A ball fork made of building-block beams is fixed to the nose of a toy car by two of these. The datum is a 4.3 mm hole in the car's 1.6 mm board, with y pointing forward.

1. An M4 screw with an 8 mm head goes through that hole. Pupils tighten it to some 0.5 N m.
2. A second board hole, 4.9 mm wide, is at y = 8 mm.
3. The fork's next beam lies on top and is pinned at y = 16 mm, in a row across the car at 8 mm pitch. Three positions are wanted.
4. The pins are 4.8 mm thick. They need 4.9 mm bores through a beam 7.9 mm high, with counterbores 6.2 x 0.8 mm on both faces.
5. The fork's end, 77 mm ahead, takes 2 N in any direction.
6. It must not swing round the screw, and must fit both sides of the car.

Yearly need: 40,000.

The pins ask for a row of three holes across and the board for a fixing 16 mm behind it, which makes a T. It is symmetrical, so one ABS moulding fits both sides.

One screw alone would let it swing. A hollow stud, 4.8 mm wide and 1.4 mm long, therefore enters the 4.9 mm board hole and stops short of the board's underside.

The screw's hole has no counterbore. A 6.2 mm one would leave the 8 mm head only a thin rim. The full face gives about 23 mm², and 0.5 N m pulls with some 625 N, so the plastic sees 27 MPa.

The beam is 7.4 mm wide and cored from both faces between the holes, to keep the walls even. The 2 N load bends the stem with 2 x 77 = 154 N mm. Counting only two 1.1 mm side walls, 7.9 mm high, that is 7 MPa.

The model, in build123d:

```python
"""T beam. The stem's end hole is a full-faced seat for the M4 screw; a hollow stud under its middle hole enters the board and keeps the beam from turning.
The origin is the middle of the row of three holes, on the board's top; y points backward here, so the stud is at y = 8 and the screw at y = 16."""

import math
from build123d import *

DRAFT = 0.5
LEAN = math.tan(math.radians(DRAFT))
ON_BASE = (Align.CENTER, Align.CENTER, Align.MIN)
M4_CLEAR = 4.3
PITCH, BEAM_W, BEAM_H, BORE_D, COUNTERBORE_D, COUNTERBORE_H, CROSS_ARM = 8, 7.4, 7.9, 4.9, 6.2, 0.8, 1.9
BEAM_WALL, BEAM_EDGE_R, POCKET_L, POCKET_H, POCKET_RIM_R, CHANNEL_W = 1.1, 0.2, 2.2, 3, 3.45, 3.6
STUD_D, STUD_H, STUD_BORE_D, STUD_FLOOR = 4.8, 1.4, 2.8, 1.2
BORE_WAIST = 4.5  # where the two core pins of a bore meet
BEND = math.degrees(math.atan2(4, 3))  # for the fork's bent beams only, whose 3-4-5 bend brings the holes back on the grid; this beam has none


def polar(r, angle):
    return r * math.cos(math.radians(angle)), r * math.sin(math.radians(angle))


def level(z):
    return Plane.XY.offset(z)


def run_of_holes(start, angle, count):
    return [Vector(*start) + Vector(*polar(k * PITCH, angle)) for k in range(count)]


T_BEAM_RUNS = [run_of_holes((-PITCH, 0), 0, 3), run_of_holes((0, 0), 90, 3)]


def between(a, b):
    return Location((a + b) / 2, math.degrees(math.atan2(b.Y - a.Y, b.X - a.X)))


def beam_outline(runs, width, blend=0):
    with BuildSketch() as outline:
        for run in runs:
            with Locations(between(run[0], run[-1])):
                SlotCenterToCenter((run[-1] - run[0]).length, width)
        if blend:  # inside the bend
            fillet(outline.vertices().sort_by_distance(polar(width / 2, -90 - BEND / 2))[0], blend)
    return outline.sketch


def beam(runs, cross_ends=False, blend=0):
    """A beam through runs of holes, cored out from both faces between them."""
    holes = runs[0] + [hole for run in runs[1:] for hole in run[1:]]
    crosses = [Location(holes[0]), Location(holes[-1], -BEND)] if cross_ends else []
    outline, channel = beam_outline(runs, BEAM_W, blend), beam_outline(runs, CHANNEL_W)
    with BuildPart() as part:
        extrude(outline, amount=BEAM_H, taper=DRAFT)
        fillet(part.edges().group_by(Axis.Z)[-1], BEAM_EDGE_R)
        with BuildSketch(mode=Mode.PRIVATE) as pockets:
            with Locations(*[between(a, b) for run in runs for a, b in zip(run, run[1:])]):
                Rectangle(POCKET_L, BEAM_W - 2 * BEAM_WALL)
            with Locations(*holes):
                Circle(POCKET_RIM_R, mode=Mode.SUBTRACT)
        for z, way, reach in ((0, 1, BORE_WAIST), (BEAM_H, -1, BEAM_H - BORE_WAIST)):
            with BuildSketch(level(z)):
                add(pockets.sketch)
            extrude(amount=way * POCKET_H, taper=DRAFT, mode=Mode.SUBTRACT)
            with BuildSketch(level(z)):
                add(channel)
            extrude(amount=way * COUNTERBORE_H, taper=2 * DRAFT, mode=Mode.SUBTRACT)
            with BuildSketch(level(z)):
                with Locations(*holes):
                    Circle(COUNTERBORE_D / 2)
            extrude(amount=way * COUNTERBORE_H, taper=2 * DRAFT, mode=Mode.SUBTRACT)
            with BuildSketch(level(z)):
                with Locations(*(holes[1:-1] if cross_ends else holes)):
                    Circle(BORE_D / 2 + reach * LEAN)
            extrude(amount=way * reach, taper=DRAFT, mode=Mode.SUBTRACT)
            for cross in crosses:
                for size in ((BORE_D, CROSS_ARM), (CROSS_ARM, BORE_D)):
                    with BuildSketch(level(z)):
                        with Locations(cross):
                            RectangleRounded(*(v + 2 * reach * LEAN for v in size), 0.4 + reach * LEAN)
                    extrude(amount=way * reach, taper=DRAFT, mode=Mode.SUBTRACT)
    return part.part


plain, (_, stud, screw) = beam(T_BEAM_RUNS), T_BEAM_RUNS[1]
with BuildPart() as part:
    add(plain)
    for hole, height in ((screw, BEAM_H), (stud, BORE_WAIST)):
        with Locations(hole):
            Cylinder(COUNTERBORE_D / 2 + 0.1, height, align=ON_BASE)
    with BuildSketch():
        with Locations(stud):
            Circle(STUD_D / 2)
    extrude(amount=-STUD_H, taper=DRAFT)
    chamfer(part.edges().group_by(Axis.Z)[0], 0.3)
    for hole, d, start, end, taper in ((screw, M4_CLEAR, BORE_WAIST, 0, -DRAFT), (screw, M4_CLEAR, BORE_WAIST, BEAM_H, -DRAFT),
                                       (stud, BORE_D, BORE_WAIST, STUD_FLOOR, DRAFT), (stud, STUD_BORE_D, STUD_FLOOR, -STUD_H, -DRAFT)):
        with BuildSketch(level(start)):
            with Locations(hole):
                Circle(d / 2)
        extrude(amount=end - start, taper=taper, mode=Mode.SUBTRACT)

result = part.part
```
